A camera cart's steering gearmotor hangs under a 40 mm square steel tube, and this part joins the two. One is needed a year.

Datum: the motor's output shaft, with y running rearward along the tube.
- The gearbox face is 74 mm wide and reaches from y = -32 to y = 90. It has M5 threads at x = ±29, y = -18 and y = 74.
- The tube is centred on x = 0 and lies directly above. A 25 mm hole runs up through it, centred on the datum. It is part of a welded, painted frame.
- The motor weighs 3.1 kg, and its can is centred at y = 56. Peak output torque is 3.2 N m.
- The motor must slide 3 mm each way along y to tension a chain, then lock.
- An 18 mm shaft extension, already fitted to the motor, must pass through from below at any position of that travel.
- M5 screws and 10 mm washers go in from above, beside the tube.

The frame is steel and welded, so I make this a flat plate of S235, laser-cut and welded under the tube. It needs no fasteners of its own on that side.

The plate is 78 x 122 mm: the gearbox's length, and 2 mm wider on each side. The thickness is 4.76 mm. The motor's weight is only 31 N, and the screws sit 9 mm outside the tube's sides, so bending doesn't decide it.

Four slots, 5.5 mm wide with 6 mm between end centres, give the 3 mm of travel each way. They run along the tube, in line with the chain's pull. At x = ±29 the washers stay 4 mm clear of the tube.

The shaft extension needs 18 / 2 + 3 = 12 mm of radius at the ends of travel. A 25 mm round hole gives 12.5 mm. The corners are rounded to 6 mm.

CAD program (build123d, mm):

```python
"""Steering motor plate."""

from build123d import *

PLATE_T = 4.76
CLEAR = {2: 2.4, 3: 3.4, 4: 4.5, 5: 5.5, 6: 6.6, 8: 9}  # ISO 273 medium
TENSION = 3
GEARBOX_W = 74
GEARBOX_NOSE = 32
GEARBOX_TAIL = 90
STEER_MOTOR_SCREWS = [(x, y) for x in (-29, 29) for y in (-18, 74)]
PINION_WAY = 25

with BuildPart() as part:
    with BuildSketch():
        with Locations((0, (GEARBOX_TAIL - GEARBOX_NOSE) / 2)):
            RectangleRounded(GEARBOX_W + 4, GEARBOX_TAIL + GEARBOX_NOSE, 6)
        Circle(PINION_WAY / 2, mode=Mode.SUBTRACT)
        with Locations(*STEER_MOTOR_SCREWS):
            SlotCenterToCenter(2 * TENSION, CLEAR[5], rotation=90, mode=Mode.SUBTRACT)
    extrude(amount=PLATE_T)

result = part.part
```
